Two fabric straps hold a patient's forearm in a cradle. Each closes with a flap of hook tape, and the patient has to open and close it with the other hand, often with little grip. Design the tab that they take hold of.

It is sewn to the outside of the flap's free end. The strap is 74 mm wide, and the closed flap curves round the arm with an outside radius of 43.5 mm. Reckon with a pull of 40 N to peel the hook tape open. It lies near bare skin and is wiped with disinfectant. 400 a year, without a mould.

A weak hand needs something stiff that stands clear of the fabric. The tab ends in a rounded ring, 36 mm wide and 34 long, with an opening of 22 x 20. A fingertip is some 16 mm wide or more, and would not enter an opening of 8 x 11.6. The ring runs straight on from the flap's end. If it were curved like the flap, it would stand only 3 mm off the strap beneath, and a weak hand would have to pinch it. Straight, the far edge of the opening stands 11 mm off the strap, and a finger can hook behind it.

Beside the opening 14 mm of width is left, 4 mm thick, so 40 N gives 40 / 56 = 0.7 MPa in a straight pull. But the hook tape is peeled by pulling the ring away from the arm, and that bends the tab. If it were 2 mm thick, with a neck of 16.5 mm where the ring meets the root, 21 mm from the pull, that would give 40 x 21 / (16.5 x 2² / 6) = 76 MPa. Printed PA12 breaks at about 48 MPa. The tab is therefore 4 mm thick, and the root is as wide as the ring, so that there is no notch between them. The worst place is beside the opening, 18 mm from the pull, where 15.4 mm of width is left: 40 x 18 / (15.4 x 4² / 6) = 18 MPa, or 19 with the edges rounded. At the first stitch holes, 34 mm from the pull, 33 mm is left: 40 x 34 / (33 x 4² / 6) = 15 MPa.

A plain root, 36 mm wide and 15 long, runs on from the ring and is sewn to the flap. A needle does not go through solid PA12 of this thickness, so the root has holes of 1.5 mm, 3 mm apart and 3 mm in from the edge, along both sides and across the end. It is curved to the flap's 43.5 mm radius, since it then lies flat on the closed flap and does not lift the hook tape; only the ring, which reaches past the flap's end, is straight.

PA12 powder printing makes the curved shape without a mould. The material is tough enough at 4 mm to be handled every day. The outline is rounded, and the edges of both faces are rounded by 1 mm, in the opening too, since fingers pull on them and bare skin is near. Straight from the printer the surface is porous and holds dirt, so the tab is ordered vapour-smoothed. That closes the surface, and it can be wiped clean.

The part in FreeCAD (millimetres):

```python
"""Pull tab, of powder-printed PA12, vapour-smoothed. Its root is curved to the strap's flap, about the x axis; it faces +z, and from the flap's end at y = 0 its straight ring points to -y."""

import math

import FreeCAD as App
import Part
from FreeCAD import Vector

CRADLE_R = 44.5
CRADLE_WALL = 3.5
STRAP_T = 2
TAPE_T = 1
TAB_W = 36
TAB_L = 34  # the ring, from the flap's end
TAB_ROOT = 15
TAB_T = 4
TAB_EDGE = 1  # rounding of both faces' edges
RING_R = 15
ROOT_R = 3
OPENING_W = 22  # lets a fingertip in
OPENING_L = 20
OPENING_R = 9
STITCH = 3  # from hole to hole, and in from the edge
STITCH_D = 1.5
STRAP_R = CRADLE_R - CRADLE_WALL
STRAP_NEAR_R = STRAP_R - TAPE_T / 2
STRAP_FLAP_R = STRAP_NEAR_R + TAPE_T + STRAP_T

# Stitch holes along both sides of the root and across its end
STITCH_X, STITCH_Y = TAB_W // 2 - STITCH, TAB_ROOT - STITCH
STITCHES = [(x, y) for x in (-STITCH_X, STITCH_X) for y in range(STITCH, STITCH_Y, STITCH)]
STITCHES += [(x, STITCH_Y) for x in range(-STITCH_X, STITCH_X + 1, STITCH)]


def upright(edge):
    return max(edge.BoundBox.XLength, edge.BoundBox.YLength) < 0.1


def side_point(radius, angle):
    a = math.radians(angle)
    return Vector(-TAB_W, radius * math.cos(a), radius * math.sin(a))


plan = Part.makeBox(TAB_W, TAB_L + TAB_ROOT, 2 * STRAP_FLAP_R, Vector(-TAB_W / 2, -TAB_L, 0))
plan = plan.makeFillet(RING_R, [e for e in plan.Edges if upright(e) and e.CenterOfMass.y < -TAB_L + 0.1])
plan = plan.makeFillet(ROOT_R, [e for e in plan.Edges if upright(e) and e.CenterOfMass.y > TAB_ROOT - 0.1])
opening = Part.makeBox(OPENING_W, OPENING_L, 2 * STRAP_FLAP_R,
                       Vector(-OPENING_W / 2, -TAB_L / 2 - OPENING_L / 2, 0))
opening = opening.makeFillet(OPENING_R, [e for e in opening.Edges if upright(e)])
plan = plan.cut(opening)

# Seen from the side: curved over the flap, then straight on from its end
over_r = STRAP_FLAP_R + TAB_T
under = Part.Arc(*[side_point(STRAP_FLAP_R, a) for a in (45, 67.5, 90)]).toShape()
over = Part.Arc(*[side_point(over_r, a) for a in (90, 67.5, 45)]).toShape()
straight = Part.makePolygon([
    side_point(STRAP_FLAP_R, 90),
    Vector(-TAB_W, -2 * TAB_L, STRAP_FLAP_R),
    Vector(-TAB_W, -2 * TAB_L, over_r),
    side_point(over_r, 90),
])
end = Part.LineSegment(side_point(over_r, 45), side_point(STRAP_FLAP_R, 45)).toShape()
side = Part.Face(Part.Wire([under] + straight.Edges + [over, end]))
tab = plan.common(side.extrude(Vector(2 * TAB_W, 0, 0)))

# The lines at y = 0, where straight and curved faces meet smoothly, are no edges to round
tab = tab.makeFillet(TAB_EDGE, [e for e in tab.Edges if not upright(e) and abs(e.CenterOfMass.y) > 0.1])

holes = [Part.makeCylinder(STITCH_D / 2, 4 * TAB_T, Vector(x, y, STRAP_FLAP_R - 2 * TAB_T)) for x, y in STITCHES]
result = tab.cut(holes)
Part.show(result)
```
